A pool cleaner's hose gets caught on steps and in corners. This part rides on the hose near the cleaner and rolls it clear.

- Hose: soft and ribbed, Ø43.2 over the ribs, Ø39.6 between them, pitch 5.4 mm. The ribs' crests are 2.4 mm wide.
- It must turn freely on the hose and not wander along it.
- The owner puts it on and takes it off by hand. The hose's ends are free at that time.
- Keep the hose at least 110 mm off whatever it rolls on.
- Load: about 2 N at work; 13 N when the cleaner is set down on it out of the water.
- No sharp edges against a vinyl liner. Chlorine and sun.
- 50,000 a year.

To roll, it has to be a wheel. I make it 294 mm across, which keeps the hose's skin 125 mm off the edge it meets. The rim is closed, because a gap there would catch on a step. The owner slips the rim over the hose's end, then presses the hose sideways into the hub.

The hub is therefore a C, bored 44.4 mm with a gap of 34 mm and two lips flared at 35 degrees. Two spokes stand close beside the gap and stiffen it, so it is mostly the soft hose that gives, by about 9 mm. The hand force is to be tested.

With 0.6 mm of play all round, the hub turns on the ribs' crests. A bead inside, 1.4 mm high, drops between two ribs and keeps the wheel in place.

Three bowed spokes, 14 mm wide and 2.6 mm thick, carry a thin keel for stiffness. PP is tough, light and safe in chlorine. Plain PP turns brittle in the sun, though, so it must be a UV-stabilised grade for outdoor use. The whole wheel comes out of a mould parted along the spokes.

The model, in build123d:

```python
"""Deflector. The wheel that rolls the hose off steps and corners."""

import math
from build123d import *

DRAFT = math.tan(math.radians(0.75))
CORE_DRAFT = math.tan(math.radians(0.55))
LEAN = 47
FLANGE_TOP = 39
TUBE = Location((0, 10, FLANGE_TOP), (LEAN - 90, 0, 0))
SIDE = Plane(TUBE.inverse() * Plane.YZ.location)
RIB = 2.2
HOSE_R = 21.6
RIM_R, RIM_THICK, RIM_HEIGHT, RIM_PARTING = 147, 3.4, 8, 2.3
HUB_R, HUB_WALL, HUB_FROM, HUB_TO, HUB_GAP, HUB_BEAD = HOSE_R + 0.6, 2.6, -15, 20, 34, 1.4
LIP_LENGTH, LIP_FLARE = 7, 35
SPOKES, SPOKE_WIDTH, SPOKE_THICK, FLARE_R = 3, 14, 2.6, 42
SPOKE_PATH = [(HUB_R + 1.5, 0), (45, 1), (70, 7.5), (95, 16), (116, 19), (133, 14), (RIM_R - 1.8, 1.8)]  # middle of its wall
SPOKE_KEEL = [(HUB_R + 1.2, -6), (46, -5), (72, 1.5), (96, 10), (116, 13), (132, 8.8), (RIM_R - 2.2, -1.5)]
SPOKE_CREST = [(56, 3.3), (82, 16.6), (102, 17.7)]


def grown(corners, by):
    """The outline moved outward by one size, or by one size for each side."""
    count = len(corners)
    by = by if isinstance(by, list) else [by] * count
    points = [Vector(c[0], c[1]) for c in corners]
    ways = [(points[(k + 1) % count] - points[k]).normalized() for k in range(count)]
    moved = []
    for k, (_, _, radius) in enumerate(corners):
        turn = ways[k - 1].cross(ways[k]).Z
        point = points[k] + (ways[k - 1] * by[k] - ways[k] * by[k - 1]) / turn
        moved.append((point.X, point.Y, radius and max(radius + math.copysign(1, turn) * (by[k] + by[k - 1]) / 2, 0.2)))
    return moved


def strip(path, thick):
    """The outline of a wall of that thickness along an open path."""
    sides = []
    for way in (path, path[::-1]):
        first, last = ((Vector(*b[:2]) - Vector(*a[:2])).normalized() * thick / 2 for a, b in (way[:2], way[-2:]))
        bends = grown(way, thick / 2)[1:-1] if len(way) > 2 else []
        sides += [(way[0][0] + first.Y, way[0][1] - first.X, 0), *bends, (way[-1][0] + last.Y, way[-1][1] - last.X, 0)]
    return sides


def oblong(u, v, length, height, radius=0):
    return [(u + a * length / 2, v + b * height / 2, radius) for a, b in ((-1, -1), (1, -1), (1, 1), (-1, 1))]


def sharp(points):
    return [(u, v, 0) for u, v in points]


def outline(corners, plane=Plane.XZ):
    """A sketch of straight sides and round corners."""
    points, arcs = [Vector(c[0], c[1]) for c in corners], []
    for k, (point, (_, _, radius)) in enumerate(zip(points, corners)):
        back, ahead = (points[k - 1] - point).normalized(), (points[(k + 1) % len(points)] - point).normalized()
        half = math.radians(back.get_angle(ahead)) / 2
        reach, rise = radius / math.tan(half), radius / math.sin(half) - radius
        arcs.append((point + back * reach, point + (back + ahead).normalized() * rise, point + ahead * reach) if radius else (point,))
    edges = []
    for arc, following in zip(arcs, arcs[1:] + arcs[:1]):
        edges += [Edge.make_three_point_arc(*arc)] if len(arc) == 3 else []
        edges.append(Edge.make_line(arc[-1], following[0]))
    return plane * Face(Wire(edges))


def drafted(corners, start, end, plane=SIDE, slope=DRAFT):
    """The two end sketches of a prism that narrows from start to end; a negative slope widens it."""
    return [outline(corners, plane.offset(start)), outline(grown(corners, -abs(end - start) * slope), plane.offset(end))]


inside, half, out = RIM_R - RIM_THICK, SPOKE_WIDTH / 2, HUB_R + HUB_WALL
flare = Vector(math.sqrt((inside + 1.2 - FLARE_R) ** 2 - (half + FLARE_R) ** 2), half + FLARE_R)
flare_end = flare.normalized() * (inside + 1.2)
with BuildPart() as keel:
    with BuildSketch(Plane.XZ):
        with BuildLine():
            Spline(*SPOKE_KEEL)
            Spline(*SPOKE_PATH)
            for end in (0, -1):
                Line(SPOKE_KEEL[end], SPOKE_PATH[end])
        make_face()
    extrude(amount=RIB, both=True)
    loft(drafted(oblong(RIM_R / 2, 0, RIM_R + 10, RIB + 0.4), 24, -8, Plane.XY), ruled=True, mode=Mode.INTERSECT)
with BuildPart() as crest:
    with BuildSketch(Plane.XZ):
        with BuildLine():
            ThreePointArc(*SPOKE_CREST)
            Line(SPOKE_CREST[0], SPOKE_CREST[-1])
        make_face()
    extrude(amount=RIB, both=True)
    loft(drafted(oblong(RIM_R / 2, 0, RIM_R + 10, RIB), 0, 24, Plane.XY), ruled=True, mode=Mode.INTERSECT)
with BuildPart() as spoke:
    with BuildSketch(Plane.XZ.rotated((0, 0, -45))):
        with BuildLine():
            path = Spline(*SPOKE_PATH, mode=Mode.PRIVATE)
            top, under = (Spline(*(path @ (k / 12) + (path % (k / 12)).rotate(Axis.Z, turn) * SPOKE_THICK / 2 for k in range(13))) for turn in (90, -90))
            for end in (0, 1):
                Line(top @ end, under @ end)
        make_face()
    revolve(axis=Axis.Z, revolution_arc=90)
    with BuildSketch(Plane.XY.offset(-10)):
        with BuildLine():
            Polyline(flare_end, (RIM_R + 20, flare_end.Y), (RIM_R + 20, 0))
            Polyline((0, 0), (0, half), (flare.X, half))
            RadiusArc((flare.X, half), flare_end, -FLARE_R)
            mirror(about=Plane.XZ)
        make_face()
    extrude(amount=40, dir=(0, 0, 1), mode=Mode.INTERSECT)
    add([keel.part, crest.part])
# Two flared lips lead the hose into the hub's gap
mouth, splay = Plane.XY.rotated((0, 0, -180 / SPOKES)), Vector(1, 0).rotate(Axis.Z, LIP_FLARE)
jaw = Vector(math.sqrt(HUB_R**2 - (HUB_GAP / 2) ** 2), HUB_GAP / 2)
heel, tip, far = (jaw + splay * reach + splay.rotate(Axis.Z, 90) * back for reach, back in ((0.6, HUB_WALL / 2 - 0.3), (LIP_LENGTH, HUB_WALL / 2 - 0.3), (2 * LIP_LENGTH, 0)))
gap = sharp([(0, -jaw.Y), (jaw.X, -jaw.Y), (far.X, -far.Y), (far.X, far.Y), (jaw.X, jaw.Y), (0, jaw.Y)])
with BuildPart() as lips:
    for side in (1, -1):
        lip = strip(sharp((p.X, side * p.Y) for p in (heel, tip)), HUB_WALL)
        loft([outline(grown(lip, -abs(z) * CORE_DRAFT), mouth.offset(z)) for z in (HUB_FROM + 0.5, 0, HUB_TO - 0.5)], ruled=True)
with BuildPart() as deflector:
    # Hub, open on one side so that it clips onto the hose
    hub = [(HUB_R + 0.2, HUB_FROM + 0.5), (HUB_R + 0.7, HUB_FROM), (out - 0.7, HUB_FROM), (out - 0.2, HUB_FROM + 0.5), (out, 0), (out - 0.25, HUB_TO - 0.5), (out - 0.75, HUB_TO),
           (HUB_R + 0.75, HUB_TO), (HUB_R + 0.25, HUB_TO - 0.5), (HUB_R, 0.9), (HUB_R - HUB_BEAD, 0.4), (HUB_R - HUB_BEAD, -0.4), (HUB_R, -0.9)]
    revolve(Rot(0, 0, -180 / SPOKES) * outline(sharp(hub)), Axis.Z)
    add(lips.part)
    low, high = -RIM_HEIGHT / 2, RIM_HEIGHT / 2
    rim = [(inside + 0.3, low + 0.5, 0), (inside + 0.8, low, 0), (RIM_R - 0.7, low, 0), (RIM_R - 0.15, low + 0.5, 0),
           (RIM_R, RIM_PARTING, 0), (RIM_R - 0.3, high, 1), (inside + 0.3, high, 0), (inside, RIM_PARTING, 0)]
    revolve(Rot(0, 0, 60) * outline(rim), Axis.Z)
    with PolarLocations(0, SPOKES):
        add(spoke.part)
    loft([outline(grown(gap, abs(z) * CORE_DRAFT), mouth.offset(z)) for z in (HUB_FROM - 1, 0, HUB_TO + 1)], ruled=True, mode=Mode.SUBTRACT)

result = deflector.part
```
